Between a pump's motor coupling and its removable head, a loose piece must pass on the torque while the two shafts run up to 0.7 mm out of line. The datum is the common axis.

1. The steel coupling has two opposite dogs, 5 mm wide and 5 mm high, from 6.8 to 11 mm off the axis.
2. The head's stainless tang stands at right angles to them: 3.4 mm thick, cut from a 12 mm round. It reaches to 0.56 mm from the floor between the dogs.
3. A fixed plate lies 5.76 mm from that floor and keeps the piece in. The surrounding hole is 26 mm wide.
4. Torque 1.5 N m, reversing, up to 600 rpm; grease is allowed.
5. The head is fitted blind, so the tang must find its way in.

Make 2,000 a year.

Two crossed slots solve this: the disc slides one way on the dogs and the other way on the tang. It slides against steel on both, so it is phosphor bronze, greased. The blank is laser cut from 4.76 mm sheet and the slots are milled.

Each slot is 0.08 mm wider than what slides in it, to keep backlash small on reversal. The middle slot is 15.5 mm long and the outer ones start 4.8 mm from the axis. With their 1.6 mm corners, which one cutter can make, that leaves about 0.7 mm of float each way. About 3 mm of metal stays between the slots.

A 1.5 mm wide chamfer round the middle slot leads the tang in. With the head off, the disc can slip 0.75 mm along the dogs, and the shafts may be 0.7 mm out of line, so the tang can arrive 1.45 mm off the slot's middle. Chamfer and play catch 1.54 mm; with a 0.6 mm chamfer they would catch only 0.64 mm, and the tang could land on the disc's face. A 120° cutter makes the chamfer only 0.87 mm deep, which spares the slot's straight walls.

Some 3.3 mm of straight engagement remains, and the pressure there peaks at about 20 MPa at full torque. The metal between the slots narrows to about 1.6 mm at the chamfered face only.

The part in CadQuery (millimetres):

```python
"""Coupling disc. It slides one way on the coupling's dogs and the other way on the head's tang."""

import cadquery as cq

TANG_T = 3.4
COUPLING_D = 22
DOG_W = 5
SLIDER_T, SLIDER_SLOT, SLIDER_WAIST, SLIDER_R, SLIDER_PLAY, SLIDER_LEAD = 4.76, 15.5, 9.6, 1.6, 0.08, 1.5  # Oldham disc, which floats 0.7 each way
LEAD_DEPTH = 0.87  # a 120 degree cutter makes the lead-in wider than deep


def tang_outline(grow, z):
    return (
        cq.Sketch()
        .rect(SLIDER_SLOT + 2 * grow, TANG_T + SLIDER_PLAY + 2 * grow)
        .vertices()
        .fillet(SLIDER_R + grow)
        .moved(cq.Location(cq.Vector(0, 0, z)))
    )

tang_slot = (
    cq.Workplane("XY")
    .rect(SLIDER_SLOT, TANG_T + SLIDER_PLAY)
    .extrude(SLIDER_T)
    .edges("|Z")
    .fillet(SLIDER_R)
)
tang_lead = (  # lead-in for the tang
    cq.Workplane("XY")
    .placeSketch(tang_outline(0, SLIDER_T - LEAD_DEPTH), tang_outline(SLIDER_LEAD, SLIDER_T))
    .loft()
)
dog_slot = (
    cq.Workplane("XY")
    .center(0, (COUPLING_D + SLIDER_WAIST) / 2)
    .rect(DOG_W + SLIDER_PLAY, COUPLING_D)
    .extrude(SLIDER_T)
    .edges("|Z")
    .fillet(SLIDER_R)
)

disc = (
    cq.Workplane("XY")
    .circle(COUPLING_D / 2)
    .extrude(SLIDER_T)
    .cut(tang_slot)
    .cut(tang_lead)
    .cut(dog_slot)
    .cut(dog_slot.mirror("XZ"))
)

result = disc
```
